Operators change chemical cylinders through a side door in a ventilated box. In mm, x runs from the hinge's axis and z from the lower edge of the opening.

- Close an opening from x 2.5 to 313.5 and 265 high, flush with the box's face.
- Hinge: its axis lies in that face and its knuckle is 7.2 thick. The leaf lies behind the door, with six 2.7 holes for countersunk rivets at x 9, pitch 45, centred at z 132.5.
- The door stops against a strip 3 behind the face, from x 304, z 11.5 to 253.5. A tray's rim ends 0.5 below the opening.
- Latch: an M16 body with two upright flats 14 apart, at x 283.5, z 146.5. It must not turn.
- The door opens by 180 degrees, onto the box's face. That face is flat as far as x -13, where the box's corner rounds away, and the rest of the open door stands out free beyond it. A hand may then push its free edge with 50 N.
- Thirty are made a year.

The push on the open door is the hardest case, since it acts 303 mm from the rivets. A flat 3 mm sheet would give by about 11 mm there. I fold the upper and lower edges inward, to 17 deep over all. These flanges run from hinge to latch side, in line with the bending, and cut that to about 1 mm. The stress at their tips is 50 N x 303 mm x 14.7 mm / 7,400 mm⁴ = 30 MPa.

The other two edges stay plain, because one lies on the hinge's leaf and the other shuts against the strip.

The sheet is 5052-H32, cut by laser, folded and powder coated. Being 3 thick, it lies flush when it rests on the strip. At 308 x 262 it leaves 1.5 round its edges, and 0.4 to the hinge's knuckle.

The rivet holes are countersunk outside, so that no head keeps the open door off the box. The latch hole is 16.3 with flats 14.3 apart, which stop the latch from turning.

CAD program (build123d, mm):

```python
"""Source door. Opens until it lies flat on the box's face, along the whole hinge.

Drawn lying down, its outside up: x is the brief's x + 42, y is the brief's z + 365.5, and z runs outward from the sheet's inner face.
"""

import itertools
from build123d import *

T = 2  # sheet of the other covers; this door is BOX_T thick, which is also the inside radius of its bends
RIVET_HOLE = 2.7
BOX_T = 3
BOX_BEND = 2 * BOX_T
FLAP_X = (46, 354)
FLAP_Z = (367, 629)
HINGE_X = 42
HINGE_Z = 498
RIVET_OFF = 9
RIVET_D = 2.5
RIVET_HEAD = 4.5
LATCH_X, LATCH_Z = 325.5, 512
LATCH_HOLE = 16.3
LATCH_FLATS = 14.3
STIFFENER = 11
UP = (0, 0, 1)
CUT, MIDDLE = Mode.SUBTRACT, ((0, 0),)


def grid(*axes):
    """Every combination of the coordinates; each is a number or several."""
    return list(itertools.product(*[a if isinstance(a, (tuple, list)) else (a,) for a in axes]))


def row(count, pitch, about=0):
    return [about + (k - (count - 1) / 2) * pitch for k in range(count)]


FRAME_RIVETS, FLAP_RIVETS = grid(-RIVET_OFF, row(5, 56)), grid(RIVET_OFF, row(6, 45))
BOX_RIVET_HOLES, FLAP_RIVET_HOLES = ([(HINGE_X + u, HINGE_Z + v) for u, v in rivets] for rivets in (FRAME_RIVETS, FLAP_RIVETS))


def block(x0, x1, y0, y1, z0, z1, mode=Mode.ADD):
    with Locations(((x0 + x1) / 2, (y0 + y1) / 2, (z0 + z1) / 2)):
        Box(abs(x1 - x0), abs(y1 - y0), abs(z1 - z0), mode=mode)


def rod(d, z0, z1, at=MIDDLE, on=Plane.XY, mode=Mode.ADD):
    with Locations(*[on.location * Pos(u, v, (z0 + z1) / 2) for u, v in at]):
        Cylinder(d / 2, abs(z1 - z0), mode=mode)


def drill(d, z0, z1, at=MIDDLE, on=Plane.XY):
    rod(d, z0, z1, at, on, CUT)


def rivet_holes(at):
    """Countersunk in a sheet's upper face, for heads of 90 degrees."""
    drill(RIVET_HOLE, 0, BOX_T, at)
    with Locations(*[(u, v, BOX_T) for u, v in at]):
        Cone(RIVET_D / 2, RIVET_HEAD / 2, (RIVET_HEAD - RIVET_D) / 2, align=(Align.CENTER, Align.CENTER, Align.MAX), mode=CUT)


def fold(start, end, *legs, t=T, ears=(0, 0)):
    """A flange on an edge of a sheet that lies on z = 0, to the left of that edge.

    Each leg is (angle, flat length) or (angle, flat length, inside radius); a positive angle folds up.
    Ears widen the first flat at the start and at the end, to close a corner.
    """
    edge = Vector(*end) - Vector(*start)
    along = edge.normalized()
    out, up, at = along.cross(Vector(UP)), Vector(UP), Vector(*start, t / 2)

    def section(before, after):
        ends = at - along * before, at + edge + along * after
        return Face(Wire.make_polygon([ends[k] + up * (s * t / 2) for k, s in ((0, -1), (1, -1), (1, 1), (0, 1))]))

    for angle, flat, *radius in legs:
        side = 1 if angle > 0 else -1
        centre = at + up * (side * ((radius[0] if radius else t) + t / 2))
        add(Solid.revolve(section(0, 0), abs(angle), Axis(centre, along * -side)))
        swing = Axis((0, 0, 0), along * -side)
        at = centre + (at - centre).rotate(swing, abs(angle))
        out, up = out.rotate(swing, abs(angle)), up.rotate(swing, abs(angle))
        add(Solid.extrude(section(*ears), out * flat))
        at, ears = at + out * flat, (0, 0)


(x0, x1), z0, z1 = FLAP_X, FLAP_Z[0] + BOX_BEND, FLAP_Z[1] - BOX_BEND
with BuildPart() as part:
    block(x0, x1, z0, z1, 0, BOX_T)
    fold((x0, z0), (x1, z0), (-90, STIFFENER), t=BOX_T)
    fold((x1, z1), (x0, z1), (-90, STIFFENER), t=BOX_T)
    rivet_holes(FLAP_RIVET_HOLES)
    with BuildSketch():
        with Locations((LATCH_X, LATCH_Z)):
            Circle(LATCH_HOLE / 2)
            Rectangle(LATCH_FLATS, 2 * LATCH_HOLE, mode=Mode.INTERSECT)
    extrude(amount=BOX_T, mode=CUT)

result = part.part
```
